Under a row of laboratory heaters, this panel closes the bottom of a bay and carries its electronics. The opening is 345 mm from front to rear and 537 mm wide, between 35 mm rails at front and rear with 8 mm T-slots 17.5 mm below their tops, and the panel's face lies flush with those tops. From the centre of the opening, two circuit boards are centred 143 mm to the left and right and 107.5 mm forward, each held clear of the metal at four points, 100 mm apart from left to right and 60 mm from front to rear. Two cable ducts cross from left to right, 38 mm forward and 48 mm behind the centre, each held by one M4 screw at mid-width. Boards, ducts and cables weigh about 15 N. Make 80 a year.

With only 15 N to carry, the panel can be 1.5 mm 5052 sheet, provided its edges are stiff. It is laser-cut, folded to 26 mm flanges on all four sides, and powder coated.

The front and rear flanges hang beside the long rails. Each has two 5.5 mm holes at slot height, 208.5 mm either side of the middle, so M5 screws hold the tray without touching its face. It measures 344.4 × 536 mm, leaving 0.3 mm a side for the screws to close and 0.5 mm at the ends.

Eight 4.2 mm holes follow the boards' patterns and take press-in standoffs, which lift the boards off the metal and spare loose nuts underneath. Two 4.5 mm holes pass the duct screws. Cutting all ten with the outline puts boards and ducts in the right place without marking out.

The model, in build123d:

```python
"""Bay floor, drawn upside down: its face lies on z = 0 and the flanges rise from it. From the opening's centre, x runs to the rear and y to the right."""

from build123d import *

LENGTH, DEPTH, DECK, TOP = 1600, 415, 760, 1180
PROFILE = 35
HALF = PROFILE / 2
PITCH = 286  # from station to station
CABINET_RAIL_Z, BAY_RAIL_Z = 112.5, 360.5
DECK_RAIL_Z = DECK - HALF
POSTS_X = [HALF] + [LENGTH - HALF - k * PITCH for k in (4, 3, 2, 1, 0)]
LEGS_X = [POSTS_X[k] for k in (0, 1, 3, 5)]
MIDDLE = DEPTH / 2
CROSS_L = DEPTH - 2 * PROFILE
CABINET_L = LEGS_X[1] - LEGS_X[0] - PROFILE
BAY_L = 2 * PITCH - PROFILE
UPRIGHT_L = TOP - PROFILE - DECK
CABINET_H = DECK_RAIL_Z - CABINET_RAIL_Z - PROFILE
BAY_H = DECK_RAIL_Z - BAY_RAIL_Z - PROFILE
PANEL_T, DECK_T = 1.5, 2
FLANGE, RELIEF, FLANGE_HOLE, FLANGE_INSET = 26, 0.5, 5.5, 60
SIDE_PLAY, END_PLAY = 0.6, 1  # the screws spring each flange across 0.3; drawn unsprung
GROMMET_S, GROMMET_L, GLAND_D = 16, 25, 16  # holes, and the M16 x 1.5 glands
LAPTOP_LEAD = (120, 130)  # grommet behind the laptop
LOUVRE = (60, 4, 10)  # length, width and pitch of the air slots in the cabinet floor
STOP_HOLE, STOP_AT, RESET_AT = 22.3, (110, 140), (164, 147)  # IEC 60947 button holes: a stop at the front upper corner of the right end, the reset in the laptop plate
DOOR_Z = (DECK_RAIL_Z + CABINET_RAIL_Z) / 2
FAN_HOLE = 37
BASE_FAN_SIZE = (40, 10, 32)
FAN_SCREWS = [(side * BASE_FAN_SIZE[2] / 2, -side * BASE_FAN_SIZE[2] / 2) for side in (-1, 1)]
DECK_SCREWS = (110, 40)
MAINS_HOLE = (34, 48)
SIGNAL_HOLE = (38, -38)
HEAD_HOLE = (55, 95)
MOUNT_Z = 428
MOUNT_SCREWS = (280, 554)
DUCTS_Y = (MIDDLE + SIGNAL_HOLE[1], MIDDLE + MAINS_HOLE[1])
BAY_FLOOR_Z = BAY_RAIL_Z + HALF
DUCT_Z = BAY_FLOOR_Z + 14  # height of the cable holes
BOARD_SCREWS = (100, 60)
BOARD_Y = 100
CUT = Mode.SUBTRACT


def corners(w, h, at=(0, 0)):
    return [(at[0] + i * w / 2, at[1] + j * h / 2) for i in (-1, 1) for j in (-1, 1)]


def louvres(columns, rows, at):
    length, width, pitch = LOUVRE
    return [(at[0] + (i - (columns - 1) / 2) * (length + pitch), at[1] + (j - (rows - 1) / 2) * pitch, length, width, width / 2) for i in range(columns) for j in range(rows)]


def rounds(d, places):
    return [(x, y, d, d, d / 2) for x, y in places]


def cut_openings(openings, z0, z1, on=Plane.XY):
    """Each opening is x, y, width, height and corner radius."""
    if not openings:
        return
    with BuildSketch(on.offset(z0)) as shapes:
        for x, y, w, h, r in openings:
            with Locations((x, y)):
                if w == h == 2 * r:
                    Circle(r)
                elif h == 2 * r:
                    SlotOverall(w, h)
                else:
                    RectangleRounded(w, h, r)
    extrude(shapes.sketch, z1 - z0, mode=CUT)


CABLE_HOLES = [(MIDDLE - y, DUCT_Z - MOUNT_Z) for y in DUCTS_Y]  # in the partition, with heights from MOUNT_Z
TO_PARTITION = MOUNT_Z - DOOR_Z
STANDOFFS = [p for side in (-1, 1) for p in corners(*BOARD_SCREWS, (side * PITCH / 2, BOARD_Y - MIDDLE))]  # from a bay floor's middle
TRAYS = {
    "Station plate": (PITCH - PROFILE, CROSS_L, DECK_T, rounds(FAN_HOLE, [(0, 0)]) + rounds(3, [(x, -y) for x, y in FAN_SCREWS]) + rounds(5.5, corners(*DECK_SCREWS))
                      + rounds(GLAND_D + 0.3, [(x, -y) for x, y in (MAINS_HOLE, SIGNAL_HOLE, HEAD_HOLE)])),
    "Laptop plate": (CABINET_L, CROSS_L, DECK_T, rounds(GROMMET_S, [(LAPTOP_LEAD[0], -LAPTOP_LEAD[1])]) + rounds(STOP_HOLE, [(RESET_AT[0], -RESET_AT[1])])),
    "Cabinet front": (CABINET_L, CABINET_H, PANEL_T, []),
    "Bay front": (BAY_L, BAY_H, PANEL_T, []),
    "Back panel": (CABINET_L, UPRIGHT_L, PANEL_T, []),
    "End panel": (CROSS_L, BAY_H, PANEL_T, rounds(STOP_HOLE, [STOP_AT])),
    "Partition": (CROSS_L, CABINET_H, PANEL_T, rounds(5.5, corners(*MOUNT_SCREWS, (0, TO_PARTITION))) + rounds(GROMMET_L, [(u, v + TO_PARTITION) for u, v in CABLE_HOLES])),
    "Cabinet floor": (CROSS_L, CABINET_L, PANEL_T, louvres(2, 6, (0, 0))),
    "Bay floor": (CROSS_L, BAY_L, PANEL_T, rounds(4.2, [(y, x) for x, y in STANDOFFS]) + rounds(4.5, [(y - MIDDLE, 0) for y in DUCTS_Y])),
}


def channel(on, width, t, flange, start, end, open_end=False):
    """A sheet with both edges folded up at a radius of one thickness; with open_end only the first."""
    more = 4 * t * open_end
    with BuildSketch(on.offset(start)) as section:
        with Locations((more / 2, flange)):
            RectangleRounded(width + more, 2 * flange, 2 * t)
            RectangleRounded(width + more - 2 * t, 2 * flange - 2 * t, t, mode=CUT)
        Rectangle(width, flange, align=(Align.CENTER, Align.MIN), mode=Mode.INTERSECT)
    extrude(section.sketch, end - start)


def flange_holes_y(name):
    return [side * (TRAYS[name][1] / 2 - FLANGE_INSET) for side in (-1, 1)]


name = "Bay floor"

between, across, t, openings = TRAYS[name]
w, h, notch = between - SIDE_PLAY, across - END_PLAY, 2 * t + RELIEF
with BuildPart() as sheet:
    channel(Plane.XZ, w, t, FLANGE, notch - h / 2, h / 2 - notch)
    channel(Plane.YZ, h, t, FLANGE, notch - w / 2, w / 2 - notch)
    with Locations(*[Location((0, y, HALF), (0, 90, 0)) for y in flange_holes_y(name)]):
        Cylinder(FLANGE_HOLE / 2, between + 2, mode=CUT)
    cut_openings(openings, 0, t)

result = sheet.part
```
